- Job: the front plate of a plug-in rack card. It closes the slot, carries the locks and handle, and earths itself on the rack's rails at both ends of its back.
- Rack standard: 128.4 x 20 x 2.5 mm.
- Datum: y from mid-length, z from one long edge.
- Two lock sleeves at y = ±61.2, z = 7.5. Their round-ended spigots are 5.58 x 3.88 mm, long side along z, and must sit without play.
- Thirteen lamp and socket noses, 3.6 mm in diameter, at z = 7.0 and 5.08 mm pitch: y = 33.02 to 12.70 (five), 2.54 to -17.78 (five), -27.94 to -38.10 (three). They are soldered to a board, so allow 0.25 mm error.
- M2.5 screw with a 4.7 mm countersunk head at y = 50, z = 8.2, flush in front.
- Handle at y = -50: an M2.5 screw from behind at z = 8.2, and a 3 mm spring pin at z = 12.4.
- Loads: 60 N pull on the handle, 10 N from each lock.
- 200 a year, in rack air.

The plate must be stiff, conduct at its ends and look clean in front. I take 5052-H32 aluminium, laser-cut to outline, then drilled and slotted from the back and countersunk from the face. It is anodised with the ends of the back masked, because anodising insulates.

The windows are 4.2 mm. That gives each nose 0.3 mm all round and leaves webs of 0.88 mm; at this pitch there is little more to give.

The lock seats are round-ended slots, 5.5 x 3.8 mm, so the spigots press in 0.08 mm tight. Between slot and panel end 1.1 mm of metal remains.

The 90° countersink opens to 5.5 mm and is 1.35 mm deep, which leaves 1.15 mm of straight hole under the head. The handle's screw has a 2.8 mm hole and its pin a 3 mm one, with 1.3 mm between them. Four short, shallow V nicks are cut in the back near the ends.

The part in build123d (millimetres):

```python
"""Front panel. The face lies on x = 0."""

from build123d import *

GRID = 2.54
M25_HOLE = 2.8
BOARD_T = 1.6
BOARD_Z = 2.3
BOARD_TOP = BOARD_Z + BOARD_T
PANEL_L = 128.4
PANEL_W = 20
PANEL_T = 2.5
LOCK_YS, LOCK_Z, OBLONG_L, OBLONG_W = (-61.2, 61.2), 7.5, 5.5, 3.8
TIE_Y = 50
TIE_Z = 8.2
COUNTERSINK_D = 5.5
NICK_YS, NICK_Z, NICK_L, NICK_W = (-59, -56.4, 56.4, 59), 2.8, 3.5, 0.5
WINDOW_D = 4.2
UNIT_AXIS = 3.1
GROUP_YS = [[(first - 2 * k) * GRID for k in range(count)] for first, count in ((13, 5), (1, 5), (-11, 3))]
LAMP_YS = [y for group in GROUP_YS for y in group[:-1]]
SOCKET_YS = [group[-1] for group in GROUP_YS]
KEY_D = 3
KEY_Z = 12.4

with BuildPart() as panel:
    with BuildSketch(Plane.YZ):
        Rectangle(PANEL_L, PANEL_W, align=(Align.CENTER, Align.MIN))
        with Locations([(y, BOARD_TOP + UNIT_AXIS) for y in LAMP_YS + SOCKET_YS]):
            Circle(WINDOW_D / 2, mode=Mode.SUBTRACT)
        with Locations([(y, LOCK_Z) for y in LOCK_YS]):
            SlotOverall(OBLONG_L, OBLONG_W, rotation=90, mode=Mode.SUBTRACT)
        with Locations((-TIE_Y, TIE_Z)):
            Circle(M25_HOLE / 2, mode=Mode.SUBTRACT)
        with Locations((-TIE_Y, KEY_Z)):
            Circle(KEY_D / 2, mode=Mode.SUBTRACT)
    extrude(amount=PANEL_T)
    with Locations(Plane((0, TIE_Y, TIE_Z), z_dir=(-1, 0, 0))):
        CounterSinkHole(M25_HOLE / 2, COUNTERSINK_D / 2, counter_sink_angle=90)
    # V nicks on the back, at both ends
    with BuildSketch(Plane.YZ.offset(PANEL_T)):
        with Locations([(y, NICK_Z) for y in NICK_YS]):
            SlotCenterToCenter(NICK_L, NICK_W, rotation=90)
    extrude(amount=-0.45 * NICK_W, taper=45, mode=Mode.SUBTRACT)

result = panel.part
```
